A cushion needle in the cap of an air cylinder needs a threaded holder that cannot be blown out. Each cylinder has two, which makes 20,000 a year.

Measured down from the cap's top face:
- The cap's hole is 9.3 mm wide to 6.1 mm, then reamed 8 H7 to 10.9 mm. An unpressurised pocket cuts across the wide part down to 5.8 mm.
- Cushion air enters the hole from 10.5 mm down and must stay free.
- The needle has an M4 x 0.5 thread and, below it, a 5.9 mm collar with an O-ring made for a 6 mm bore. It goes in from below. Fully open, the collar's top must stop at 5.5 mm.
- A hose fitting seals on the face beside the hole, so nothing may stand proud.
- The shut needle and the air push outward with about 550 N. The holder stays in for life.

The pocket leaves only the reamed part of the hole able to seal, so the bush has two diameters. A 9.2 mm head, 6 mm long, bridges the pocket loosely. Below it an 8.04 mm shank presses into the 8 mm hole. The head lands on the step and sets the depth, 0.1 mm below the cap's face.

The shank grips over about 3.5 mm. With retaining compound at 20 MPa, π x 8 x 3.5 x 20 gives about 1,800 N, three times the push. The shank ends at 10.4 mm, just above the air's entry.

The M4 x 0.5 thread is 5.4 mm long, and its lower end is the ledge that stops the needle's collar. Under it the bore opens to 6 mm for the O-ring, with a lead of 0.3 mm a side. It is turned from C360 brass bar, which taps cleanly, and nickel-plated.

The part in FreeCAD (millimetres):

```python
"""Needle retainer. A threaded bush that takes the needle from below: opened fully, the collar stops under the thread.

z = 0 is the bush's top, 0.1 mm below the cap's top face; z points up, out of the hole.
"""

import math
import FreeCAD as App
import Part
from FreeCAD import Vector

BREAK = 0.3
SEAT_BREAK = 0.2  # a side, on the lead at the shank's lower end
NEEDLE_THREAD = 4
COUNTERBORE_D = 9.3
RETAINER_D, RETAINER_PLAY = COUNTERBORE_D, 0.1
RETAINER_HEAD_L, RETAINER_L, RETAINER_THREAD_L = 6, 10.3, 5.4  # its head reaches through the pocket
RETAINER_SHANK_D, RETAINER_PRESS, RETAINER_LEAD_L = 8, 0.04, 0.6  # x6 in H7
NEEDLE_BORE = 6


def tan(degrees):
    return math.tan(math.radians(degrees))


RING_LEAD_L = BREAK / tan(30)


def section(points):
    """Half section through (diameter, z) points, to be revolved about the z axis."""
    half = [Vector(d / 2, 0, z) for d, z in points]
    return Part.Face(Part.makePolygon(half + half[:1]))


RETAINER_HEAD_D, RETAINER_TIGHT_D = RETAINER_D - RETAINER_PLAY, RETAINER_SHANK_D + RETAINER_PRESS
RETAINER_SHANK = [
    (RETAINER_TIGHT_D - 2 * SEAT_BREAK, -RETAINER_L), (RETAINER_TIGHT_D, RETAINER_LEAD_L - RETAINER_L), (RETAINER_TIGHT_D, -RETAINER_HEAD_L),
    (RETAINER_HEAD_D, -RETAINER_HEAD_L)]
RETAINER_BORE = [(NEEDLE_BORE + 2 * BREAK, -RETAINER_L), (NEEDLE_BORE, RING_LEAD_L - RETAINER_L), (NEEDLE_BORE, -RETAINER_THREAD_L)]

bush = section([
    *RETAINER_SHANK, (RETAINER_HEAD_D, 0), (NEEDLE_THREAD + 2 * BREAK, 0), (NEEDLE_THREAD, -BREAK), (NEEDLE_THREAD, -RETAINER_THREAD_L),
    *RETAINER_BORE[::-1]]).revolve(Vector(0, 0, 0), Vector(0, 0, 1), 360)

result = bush
Part.show(result)
```
